At the rear of a motor's stator, one part has to insulate the coils from the steel, bring out the winding's ends and carry a circuit board. Heights are from the stack's rear face. Angles are seen from the rear, anticlockwise from the right.

- Stack: 22 mm long, twelve teeth 6.5 mm wide, one at 0 degrees. Slots run from 23.5 to 35 mm from the axis, with 2.6 mm mouths. Only the rear half is lined here.
- Keyway at 90 degrees: 3.1 mm wide, open outwards from radius 38.5. A retaining wire begins at radius 40.4.
- Coils: eleven rows of 0.85 mm wire, up to three layers.
- Six pins, 1.3 x 10 mm with a waist, at radius 37.2 and 0, 60, 120, 180, 235 and 300 degrees.
- Board: 1.6 mm thick, underside at 7 mm, three 2.2 x 8 tapping screws at radius 37.2 and 30, 150 and 270 degrees.
- Rotor 43 mm; 120 °C; 20,000 a year.

The board can only be right if pins, posts and stack agree in angle, so one PA6-GF30 moulding holds them all. A lug 2.8 mm wide dips 1.5 mm into the keyway and lets the part sit one way only. It ends at radius 39.65, inside the retaining wire.

The pins are moulded in rather than pressed. Each stands in a 3.6 mm socket, 4.6 high, which fills the pin's waist and so anchors it. The pins start 1.6 mm above the stack, clear of the steel, and end 3 mm past the board for soldering. Three 4.8 mm posts, 7 mm high, carry the board, with 1.95 mm holes for the screws.

For the coils there are 0.85 mm slot liners, 10.7 mm long, a 1.6 mm end plate with edges rounded to 1.5 mm for the enamel's sake, and two cheeks per tooth. Sockets and posts join the outer cheeks, which stiffens both.

CAD program (FreeCAD, mm):

```python
"""Rear insulator. As the front one, with the terminal pins moulded in, posts for the board, and a lug that clocks it on the stack."""

import math
import FreeCAD as App
import Part
from FreeCAD import Vector

SHORT_DRAFT = 3
EDGE_BREAK = 0.2
SLOTS = 12
TOOTH_W, TIP_BACK, YOKE_FLAT = 6.5, 23.5, 35  # the last two from the axis, along a tooth
SLOT_MOUTH, SLOT_R = 2.6, 0.5
LINER_T, LINER_L, LINER_PLAY, LINER_DRAFT = 0.85, 10.7, 0.15, 0.5
END_PLATE_T, END_PLATE_D, END_PLATE_BORE = 1.6, 77, 45
LUG_W, LUG_T, LUG_L, LUG_R = 2.8, 1, 1.5, 39.15  # the rear insulator's lug in the keyway
CHEEK_H, CHEEK_T, INNER_CHEEK_W, OUTER_CHEEK_W = 5.2, 1.2, 8.6, 12
PLASTIC_DRAFT = 1
TERMINAL_R = 37.2  # the circle of the pins and posts
PIN_D, PIN_L = 1.3, 10
PIN_ANGLES = (0, 60, 120, 180, 240, 305)  # W, U, three of the star point, V; the last is out of step, so the board fits one way only
WAIST_D, WAIST_L = 1, 1  # it anchors the pin in the plastic
SOCKET_D, SOCKET_H = 3.6, 4.6
POSTS, POST_ANGLE, POST_D, POST_H, POST_HOLE = 3, 30, 4.8, 7, 1.95
COIL_R = 1.5  # the insulators' edges, round which the wire is bent


def tan(degrees):
    return math.tan(math.radians(degrees))


def polar(r, degrees):
    return r * math.cos(math.radians(degrees)), r * math.sin(math.radians(degrees))


SLOT_ANGLE = 360 / SLOTS
COIL_START = TIP_BACK + LINER_PLAY + LINER_T
COIL_END = YOKE_FLAT - LINER_PLAY - LINER_T
REAR_PIN_ANGLES = [180 - angle for angle in PIN_ANGLES]  # as the rear insulator, which faces the other way, has them
TOOTH_ANGLES = [SLOT_ANGLE * k for k in range(SLOTS)]


def around(shape, angles):
    """Copies of the shape, turned about the axis."""
    return [shape.rotated(Vector(0, 0, 0), Vector(0, 0, 1), angle) for angle in angles]


def drafted(outline, start, end, angle):
    """The outline at z = start, extruded to z = end with its sides leaning in by angle; outline(inset) gives its wire."""
    inset = abs(end - start) * tan(angle)
    wires = [outline(0).translated(Vector(0, 0, start)), outline(inset).translated(Vector(0, 0, end))]
    return Part.makeLoft(wires, True, True)


def rectangle(x, y, length, width, inset=0):
    """A rectangle centred on x, y."""
    a, b = length / 2 - inset, width / 2 - inset
    corners = [(x - a, y - b), (x + a, y - b), (x + a, y + b), (x - a, y + b), (x - a, y - b)]
    return Part.makePolygon([Vector(px, py, 0) for px, py in corners])


def across(p):
    """The point mirrored in the middle of the first slot."""
    c, s = polar(1, SLOT_ANGLE)
    return Vector(p.x * c + p.y * s, p.x * s - p.y * c, p.z)


def rounded_slot(inset=0):
    """The outline of a liner in the first winding slot, between parallel teeth and a twelve-sided yoke."""
    r = SLOT_R - inset
    b = r * (1 - math.sqrt(0.5))
    inner = TIP_BACK + LINER_PLAY + inset
    outer = YOKE_FLAT - LINER_PLAY - inset
    side = TOOTH_W / 2 + LINER_PLAY + inset
    half = [Vector(x, y, 0) for x, y in (
        (inner, inner * tan(SLOT_ANGLE / 2)),
        (inner, side + r), (inner + b, side + b), (inner + r, side),
        (outer - r, side), (outer - b, side + b), (outer, side + r),
        (outer, outer * tan(SLOT_ANGLE / 2)),
    )]
    edges = []
    for p in (half, [across(v) for v in reversed(half)]):
        edges += [
            Part.LineSegment(p[0], p[1]).toShape(),
            Part.Arc(p[1], p[2], p[3]).toShape(),
            Part.LineSegment(p[3], p[4]).toShape(),
            Part.Arc(p[4], p[5], p[6]).toShape(),
            Part.LineSegment(p[6], p[7]).toShape(),
        ]
    return Part.Wire(edges)


def coil_room(inset=0):
    """The outline of the room for the coils in the first slot, open toward the rotor."""
    c, s = polar(1, SLOT_ANGLE / 2)
    mouth = SLOT_MOUTH / 2 + EDGE_BREAK
    lip = TIP_BACK * s - mouth * c + inset  # squares the liners' ends
    wall = mouth - inset
    inner, outer = COIL_START + inset, COIL_END - inset
    side = TOOTH_W / 2 + LINER_PLAY + LINER_T + inset
    opening = TIP_BACK - TOOTH_W / 2 + inset
    bend = (lip + wall * c) / s
    half = [Vector(x, y, 0) for x, y in (
        (opening * c + wall * s, opening * s - wall * c),
        (bend * c + wall * s, lip),
        (inner, lip),
        (inner, side),
        (outer, side),
        (outer, outer * tan(SLOT_ANGLE / 2)),
    )]
    points = half + [across(v) for v in reversed(half[:-1])]
    return Part.makePolygon(points + [points[0]])


def make_front_insulator():
    """An end plate with a rounded cap and two cheeks for each coil, and a liner for half of each slot; z = 0 lies on the stack."""
    liners = around(drafted(rounded_slot, 0, -LINER_L, LINER_DRAFT), TOOTH_ANGLES)
    rooms = around(drafted(coil_room, END_PLATE_T, -LINER_L, LINER_DRAFT), TOOTH_ANGLES)
    lean = END_PLATE_T * tan(SHORT_DRAFT)
    plate = Part.makeCone(END_PLATE_D / 2, END_PLATE_D / 2 - lean, END_PLATE_T)
    plate = plate.cut(Part.makeCone(END_PLATE_BORE / 2, END_PLATE_BORE / 2 + lean, END_PLATE_T))
    inner_cheek = drafted(lambda inset: rectangle(COIL_START - CHEEK_T / 2, 0, CHEEK_T, INNER_CHEEK_W, inset), END_PLATE_T, CHEEK_H, PLASTIC_DRAFT)
    outer_cheek = drafted(lambda inset: rectangle(COIL_END + CHEEK_T / 2, 0, CHEEK_T, OUTER_CHEEK_W, inset), END_PLATE_T, CHEEK_H, PLASTIC_DRAFT)

    insulator = plate.multiFuse(liners).removeSplitter()
    insulator = insulator.cut(rooms).removeSplitter()
    along_teeth = [
        e for e in insulator.Edges
        if abs(e.CenterOfMass.z - END_PLATE_T) < 0.001 and abs(e.Length - (COIL_END - COIL_START)) < 0.01
    ]  # along each tooth
    insulator = insulator.makeFillet(COIL_R, along_teeth)
    cheeks = around(inner_cheek, TOOTH_ANGLES) + around(outer_cheek, TOOTH_ANGLES)
    return insulator.multiFuse(cheeks).removeSplitter()


def insulator_bosses(angles, d, height):
    """Bosses that stand on the yoke, each tied to the outer cheek of a tooth."""
    def outline(inset):
        r, back = d / 2 - inset, COIL_END + CHEEK_T / 2 + inset
        a, b = Vector(TERMINAL_R, -r, 0), Vector(TERMINAL_R, r, 0)
        c, e = Vector(back, r, 0), Vector(back, -r, 0)
        return Part.Wire([
            Part.Arc(a, Vector(TERMINAL_R + r, 0, 0), b).toShape(),
            Part.LineSegment(b, c).toShape(),
            Part.LineSegment(c, e).toShape(),
            Part.LineSegment(e, a).toShape(),
        ])
    return around(drafted(outline, 0, height, PLASTIC_DRAFT), angles)


def make_terminal_pin():
    r, waist = PIN_D / 2, WAIST_D / 2
    profile = [
        (0, 0), (r - EDGE_BREAK, 0), (r, EDGE_BREAK),
        (r, WAIST_L), (waist, WAIST_L), (waist, 2 * WAIST_L), (r, 2 * WAIST_L),
        (r, PIN_L - EDGE_BREAK), (r - EDGE_BREAK, PIN_L), (0, PIN_L), (0, 0),
    ]
    face = Part.Face(Part.makePolygon([Vector(x, 0, z) for x, z in profile]))
    return face.revolve(Vector(0, 0, 0), Vector(0, 0, 1), 360)


plain, pin = make_front_insulator(), make_terminal_pin()
sockets = insulator_bosses(REAR_PIN_ANGLES, SOCKET_D, SOCKET_H)
post_angles = [POST_ANGLE + 360 * k / POSTS for k in range(POSTS)]
posts = insulator_bosses(post_angles, POST_D, POST_H)
lug = drafted(lambda inset: rectangle(0, LUG_R, LUG_W, LUG_T, inset), 0, -LUG_L, SHORT_DRAFT)
arm = drafted(lambda inset: rectangle(0, LUG_R - LUG_T / 2, LUG_W, 2 * LUG_T, inset), 0, END_PLATE_T, PLASTIC_DRAFT)
insulator = plain.multiFuse(sockets + posts + [arm, lug]).removeSplitter()

pins = [pin.translated(Vector(*polar(TERMINAL_R, angle), END_PLATE_T)) for angle in REAR_PIN_ANGLES]
holes = [
    Part.makeCone(POST_HOLE / 2 - POST_H * tan(LINER_DRAFT), POST_HOLE / 2, POST_H, Vector(*polar(TERMINAL_R, angle), 0))
    for angle in post_angles
]
result = insulator.cut(pins + holes).removeSplitter()
Part.show(result)
```
